A robot forearm has a 72 mm high window in its inner wall, and a small carrier must bridge it to hold an air-valve block on the inside and a circuit board on the outside. With the carrier's centre as datum, the wall offers four M3 threads at ±23.5 mm along the arm and ±41 mm across. The level seat round them reaches 32 mm towards the rear and 46.5 mm up and down. The valve block weighs 150 g and has two M3 threads at ±15 mm, 4 mm off the centre line. The board is 58 by 38 mm and stands on two M3 studs at ±25 mm. Its leads, up to 4 mm thick, must pass inwards along both long edges, about 26 mm from the centre line below and 30 to 32 mm above. The arm moves fast but stays dry inside; 100 carriers a year.

Everything here lies in one plane, so a flat plate does the job: 5052 aluminium, 3 mm thick, laser cut to 61 by 90 mm, with no bends. Outline, slots and clearance holes come from the one cut, and only two holes are tapped afterwards.

The 90 mm height spans the 72 mm window and leaves 9 mm on the seat at each end, where the four 3.4 mm holes lie. Two more such holes take the valve block's screws from the outer side, so the block can be fitted before the plate goes in.

The board's studs screw into M3 threads through the full 3 mm. That is enough for a board of a few grams.

Two slots, 45 by 12 mm, run from 23 to 35 mm off the centre line. They let the leads through just outside the board's edges, along most of its length.

CAD program (FreeCAD, mm):

```python
"""Valve tray. x runs to the arm's rear, with the carrier's centre at x = 192.5, y = 0; y points down, and z outwards from the wall's seat at z = 0."""

import FreeCAD as App
import Part
from FreeCAD import Vector

POCKET_R = 6.5
TRAY_T, TRAY, TRAY_SLOT = 3, (162, 223, -45, 45), (170, 215, 23, 35)
TRAY_SCREWS = [(x, y) for x in (169, 216) for y in (-41, 41)]
BOARD_X = 192.5
BOARD_HOLE_X = 25
MANIFOLD_Z = -4
MANIFOLD_SCREW_X = 15


def rounded_box(box, r, t):
    x0, x1, y0, y1 = box
    block = Part.makeBox(x1 - x0, y1 - y0, t, Vector(x0, y0, 0))
    upright = [e for e in block.Edges if e.BoundBox.ZLength > t / 2]
    return block.makeFillet(r, upright)


def drill(d, spots, t):
    return [Part.makeCylinder(d / 2, t, Vector(x, y, 0)) for x, y in spots]


STANDOFFS = [(BOARD_X + way * BOARD_HOLE_X, 0) for way in (-1, 1)]
MANIFOLD_SCREWS = [(BOARD_X + way * MANIFOLD_SCREW_X, -MANIFOLD_Z) for way in (-1, 1)]

x0, x1, y0, y1 = TRAY_SLOT
tray = rounded_box(TRAY, POCKET_R, TRAY_T)
cuts = drill(3.4, TRAY_SCREWS + MANIFOLD_SCREWS, TRAY_T)
for slot in (TRAY_SLOT, (x0, x1, -y1, -y0)):  # ways for the board's leads
    cuts.append(rounded_box(slot, 4, TRAY_T))
cuts += drill(3, STANDOFFS, TRAY_T)

result = tray.cut(cuts)
Part.show(result)
```
